4,200 of these are needed a year, to hold the sheet-metal skin of a machine bed off its side beam. All sizes run from the beam's outer face and its top; the beam is 400 mm high, with corners rounded to 20 mm. The skin is a channel whose web has its inner face 38 mm out, with an inside bend radius of up to 4 mm. Its upper flange has its underside 18 mm above the beam and reaches 16 mm inward over it; it is held 6 mm inside the beam's face. The lower flange lies 488 mm below the beam's top and is held 19 mm out. At some places a cable tray hangs on the skin, held 194 mm below the top, with 100 N acting 70 mm outside the skin. A knee or a pallet may push the skin's lower edge inward with 500 N.

I cut the rib from 10 mm S235 plate by laser and weld it on edge to the beam. The thickness comes from the threads: all three fixings go into the plate's edge, and M5 leaves 2.5 mm on each side.

The rib is 38 mm wide and 506 mm high, so it fills the channel from flange to flange. Its outer corners have 5 mm radii, to clear the skin's bends. At the top a hook reaches 16 mm inward over the beam, because the upper fixing lies inside the beam's face. The hook is 17 mm deep, enough for 10 mm of thread and the drill's run-out, and it stays 1 mm above the beam's top.

Below the beam the rib stands free for 88 mm, and the beam's rounded corner leaves another 20 mm without support or weld. A push of 500 N at the end, 108 mm from the weld, gives 54 N m on 10 x 38 mm, or 22 MPa. The tray's fixing is backed by the beam's wall. Every rib gets all three threads, so there is only one kind.

CAD program (FreeCAD, mm):

```python
"""Side rib. x runs outward from the bed's middle and z up from the floor: the beam's outer face is at x = 1060 and its top at z = 640."""

import math
import FreeCAD as App
import Part
from FreeCAD import Vector

X, Y, Z = Vector(1, 0, 0), Vector(0, 1, 0), Vector(0, 0, 1)
PITCH = {3: 0.5, 4: 0.7, 5: 0.8, 6: 1, 8: 1.25, 10: 1.5, 24: 3}

HALF = 1100
SKIRT_Z = 150
PANEL_Z = 660
SKIN = 2
LONG_R = 4
FLANGE_X = 1044
SKIN_SCREW_X = 1054
SKIRT_SCREW_X = 1079
TRAY_Z = (360, 458)
SIDE_X = 960
SIDE_W = 200
SIDE_Z = (240, 640)
SIDE_OUT = SIDE_X + SIDE_W / 2
RIB_T = 10
RIB_Z = (SKIRT_Z + SKIN, PANEL_Z - SKIN)

# d, length, grip, way, point
RAIL_FIXING = (5, 12, 2 * SKIN, Z, Vector(SKIN_SCREW_X, 0, PANEL_Z + SKIN))
SKIRT_SCREW = (5, 10, SKIN, -Z, Vector(SKIRT_SCREW_X, 0, SKIRT_Z))
TRAY_SCREW = (5, 16, 2 * SKIN, X, Vector(HALF + SKIN, 0, TRAY_Z[1] - 12))


def outline(points, y):
    """A face through the x, z points; a third number rounds that corner."""
    corners, marks = [Vector(p[0], y, p[1]) for p in points], []
    for k, (p, at) in enumerate(zip(points, corners)):
        if len(p) < 3:
            marks.append((at,))
            continue
        a = (corners[k - 1] - at).normalize()
        b = (corners[(k + 1) % len(corners)] - at).normalize()
        r, half = p[2], a.getAngle(b) / 2
        middle = (a + b).normalize() * (r / math.sin(half) - r)
        marks.append((at + a * (r / math.tan(half)), at + middle, at + b * (r / math.tan(half))))
    edges = []
    for k, m in enumerate(marks):
        if len(m) == 3:
            edges.append(Part.Arc(*m).toShape())
        edges.append(Part.LineSegment(m[-1], marks[(k + 1) % len(marks)][0]).toShape())
    return Part.Face(Part.Wire(edges))


def tap(d, length, grip, way, point):
    """A blind tapped hole, with the core hole running on past the thread."""
    start = point - way * grip
    depth = math.ceil(length - grip + 1.5 * PITCH[d])
    core = round(d - PITCH[d], 1)
    thread = Part.makeCylinder(d / 2, depth, start, -way)
    return thread.fuse(Part.makeCylinder(core / 2, depth + math.ceil(1.5 * PITCH[d]), start, -way))


(low, top), out = RIB_Z, HALF - SKIN
profile = outline([
    (SIDE_OUT, low),
    (out, low, LONG_R + 1),
    (out, top, LONG_R + 1),
    (FLANGE_X, top),
    (FLANGE_X, SIDE_Z[1] + 1),
    (SIDE_OUT, SIDE_Z[1] + 1, 5),
], -RIB_T / 2)
part = profile.extrude(Y * RIB_T)
for screw in (RAIL_FIXING, SKIRT_SCREW, TRAY_SCREW):
    part = part.cut(tap(*screw))

result = part.removeSplitter()
Part.show(result)
```
